The back of a shirt collar is needed for a mannequin. Heights are above the floor, other distances from the neck's axis.

- Neck: round, 106 mm across. It stays in place when the back of the chest is taken off for service; the collar's back must come away with that shell.
- The shell's shoulder lies under the collar: at 1,408 mm it reaches 122 mm sideways and 60 mm back, at 1,420 mm it reaches 76 and 54 mm. It is painted PA12. An epaulette stands on it at each side, from 80 mm out and up to 1,430 mm.
- The collar's front half is a separate part that ends on a plane 8 mm in front of the axis. There its half width is 78 mm at its foot, at 1,420 mm, 67 at 1,440 and 57 at its top, at 1,462. The line must run on without a step.
- No load but cleaning and the odd knock.
- Grey-blue; 60 a year.

The underside must lie on a shoulder that curves both ways, and the outside must carry on the front collar's line. Printing in PA12 powder gives both faces at once, and it glues well to a shell of the same nylon. It is smoothed and painted, but the glue faces of band and shell are masked first, since glue on paint holds no better than the paint.

The band is a solid half ring. Its inside is a plain 108 mm cylinder, 1 mm off the neck, so it draws straight back with the shell. Outside it leans in as it rises: the wall is about 3 mm at the top edge and about 14 mm near the foot behind the neck. The glue face follows the shoulder 0.15 mm off, which is the room for the glue. It is about 24 mm broad at the sides and 16 mm behind the neck. There the shoulder falls away steeply and the band ends flat at 1,406 mm, so its outer 9 mm hang free, as a shirt collar's do.

At the sides the band is cut off 78 mm from the middle, 2 mm short of the epaulettes, and its ends leave a seam of 0.2 mm to the front collar. The outline is the same on both sides of that seam, so only a fine line shows.

The model, in CadQuery:

```python
"""Collar band. z is the height above the floor, and +y points to the back; the neck's axis stands at y = 8."""

import math
import cadquery as cq

WAIST = 1032
TORSO = ((1015, -144, 144, -94, 94, 2.4), (WAIST, -140, 140, -92, 92, 2.4), (1100, -124, 124, -86, 81, 2.5), (1160, -131, 131, -94, 84, 2.6),
         (1215, -141, 141, -108, 92, 2.8), (1262, -150, 150, -118, 98, 2.9), (1325, -158, 158, -102, 98, 3), (1372, -160, 160, -74, 85, 3),
         (1396, -152, 152, -59, 73, 2.8), (1408, -122, 122, -52, 68, 2.6), (1420, -76, 76, -44, 62, 2.2), (1426, -44, 44, -30, 46, 2))
THROAT_D = 106
THROAT_Y = 8
LAPEL = ((1305, -108, 108, -116, 92, 2.4), (1380, -100, 100, -88, 82, 2.8), (1415, -82, 82, -70, 77, 3.1), (1440, -67, 67, -58, 72, 2.3), (1462, -57, 57, -49, 65, 2))
NECKLINE = [(54, 1475), (54, 1430), (6, 1377)]


def both_sides(half):
    """An outline from its half at +x."""
    return [*half, *((-x, z) for x, z in reversed(half))]


def fair(rows, count):
    """Rows at even steps, on curves that pass through the given ones and never overshoot them."""
    steps = [math.hypot(b[0] - a[0], max(abs(v - u) for u, v in zip(a[1:5], b[1:5]))) for a, b in zip(rows, rows[1:])]
    rates = [[(v - u) / h for u, v in zip(a, b)] for a, b, h in zip(rows, rows[1:], steps)]
    slopes = [rates[0], *([2 * p * q / (p + q) if p * q > 0 else 0 for p, q in zip(a, b)] for a, b in zip(rates, rates[1:])), rates[-1]]
    out = []
    for i in range(count):
        s, k = i * sum(steps) / (count - 1), 0
        while k < len(steps) - 1 and s > steps[k]:
            s, k = s - steps[k], k + 1
        t, h = s / steps[k], steps[k]
        out.append([(1 + 2 * t) * (1 - t) ** 2 * a + t * (1 - t) ** 2 * h * p + t * t * (3 - 2 * t) * b + t * t * (t - 1) * h * q
                    for a, b, p, q in zip(rows[k], rows[k + 1], slopes[k], slopes[k + 1])])
    return out


def ring(z, x0, x1, y0, y1, n, count=24):
    """Points round one section. n: 2 an ellipse, 4 nearly square."""
    points = []
    for k in range(count):
        turn = 2 * math.pi * (k + 4.5) / count + math.pi / 2
        u, v = math.cos(turn), math.sin(turn)
        r = (abs(u) ** n + abs(v) ** n) ** (-1 / n)
        points.append(cq.Vector((x0 + x1) / 2 + (x1 - x0) / 2 * r * u, (y0 + y1) / 2 + (y1 - y0) / 2 * r * v, z))
    return points


def hoop(points):
    """A closed curve through the points, as smooth where it closes as anywhere else."""
    def slope(j):
        return sum(((points[j + k] - points[j - k]) * (-3 * (math.sqrt(3) - 2) ** k) for k in range(1, 10)), cq.Vector())

    edge = cq.Edge.makeSpline(points, tangents=[slope(0), slope(-1)], periodic=True,
                              parameters=list(range(len(points) + 1)), scale=False)
    return cq.Wire.assembleEdges([edge])


def body(rows, wall=0.0, count=16):
    """A smooth solid up Z through rows (z, x0, x1, y0, y1, n). With wall: the surface that far inside it (outside, if negative)."""
    grid = [ring(*row) for row in fair(rows, count)]
    sections = []
    for k, points in enumerate(grid):
        below, above = grid[max(k - 1, 0)], grid[min(k + 1, count - 1)]
        normals = [(points[(j + 1) % len(points)] - points[j - 1]).cross(above[j] - below[j]).normalized() for j in range(len(points))]
        moved = [p - n * wall for p, n in zip(points, normals)]
        if k in (0, count - 1):
            level = sum(p.z for p in moved) / len(moved)
            moved = [cq.Vector(p.x, p.y, level) for p in moved]
        sections.append(hoop(moved))
    return cq.Workplane(obj=cq.Solid.makeLoft(sections))


block = cq.Workplane(origin=(-78, 0.1, 1406)).box(156, 120 - 0.1, 64, centered=False)
throat = cq.Workplane(origin=(0, THROAT_Y, 1380)).circle((THROAT_D + 2) / 2).extrude(100)
neckline = cq.Workplane("XZ", origin=(0, THROAT_Y, 0)).polyline(both_sides(NECKLINE)).close().extrude(150)

result = (
    body(LAPEL)
    .intersect(block, clean=False)
    .cut(body(TORSO, -0.15, 28), clean=False)
    .cut(throat, clean=False)
    .cut(neckline, clean=False)
)
```
